Low on the nose of a road-going survey robot, a jack leg slides in two guide blocks. They need a carrier across the two front posts. Heights are from the road.

1. The posts are 20 mm wide and 116 mm apart, centre to centre. A 6 mm slot for M5 nuts runs up the middle of each front face.
2. Each guide block ends flush with those faces, 76 mm wide and 12 mm high, with three M4 threads at -28, 0 and 28 mm from the middle. The threads are at heights 136 and 226 mm. The leg's axis is 40 mm behind the faces.
3. Below 125 mm, end caps stand proud of the posts' faces; from 282 mm up, brackets sit on them.
4. Side forces on the leg put 270 N on the lower block and 170 N on the upper, in any level direction.
5. It meets stones, spray and road salt. Five a year.

All the faces it meets are in one plane, so it is a flat laser-cut plate. It takes stones and salt, hence 304 stainless, passivated, 2.5 mm thick.

The full width of 136 mm covers both posts and runs from 127 to 280 mm, 2 mm clear of the caps below and of the brackets above. A 92 mm wide tongue goes on up to 304 mm between the brackets.

Six M5 screws hold it to the posts, at heights 145, 205 and 262 mm. The lowest pair is 9 mm from the lower block's line, where the load is greatest. A force square to the plate puts 135 N on each side of the stiff block. A force across it acts 40 mm behind the plate and twists the block: 10.8 N m, or 93 N at each post, 116 mm apart. The worst slant between the two puts √(135² + 93²) = 164 N on one side, 20 mm from the post's screws: 3.3 N m. The plate ends 9 mm below the block's line, so count on a strip of 39 mm, up to 30 mm above it: 81 MPa, where 304 yields at about 205 MPa.

Holes of 5.5 and 4.5 mm leave the fitter a little play to line up the two guides on the leg.

The part in FreeCAD (millimetres):

```python
"""Jack plate. Across the front posts: x runs to the robot's left from the middle, y is the height above the road, and z points forward from the posts' faces."""

import FreeCAD as App
import Part
from FreeCAD import Vector

EZ = Vector(0, 0, 1)
SIDES = (-1, 1)  # right, left
CLEAR = {3: 3.4, 4: 4.5, 5: 5.5, 6: 6.6}
HALF = 10
Y_NOSE = 58
SHEET_T = 2.5
LEG_GUIDE_T = 12
LEG_GUIDES_Z = (130, 220)
LEG_GUIDE_SCREWS = (-28, 0, 28)
JACK_PLATE_Z, JACK_SCREWS_Z = (127, 280, 304), (145, 205, 262)


def holes(points, d, depth):
    return [Part.makeCylinder(d / 2, depth, Vector(x, y, 0), EZ) for x, y in points]


def outline(points):
    corners = [Vector(x, y, 0) for x, y in points]
    return Part.Face(Part.makePolygon(corners + corners[:1]))


low, shoulder, top = JACK_PLATE_Z
wide, narrow = Y_NOSE + HALF, Y_NOSE - HALF - 2
half = [(wide, low), (wide, shoulder), (narrow, shoulder), (narrow, top)]
plate = outline(half + [(-x, y) for x, y in reversed(half)]).extrude(EZ * SHEET_T)
plate = plate.makeFillet(3, [e for e in plate.Edges if e.BoundBox.ZLength > SHEET_T / 2])
plate = plate.cut(holes([(s * Y_NOSE, z) for s in SIDES for z in JACK_SCREWS_Z], CLEAR[5], SHEET_T))
plate = plate.cut(holes([(y, z + LEG_GUIDE_T / 2) for y in LEG_GUIDE_SCREWS for z in LEG_GUIDES_Z], CLEAR[4], SHEET_T))

result = plate
Part.show(result)
```
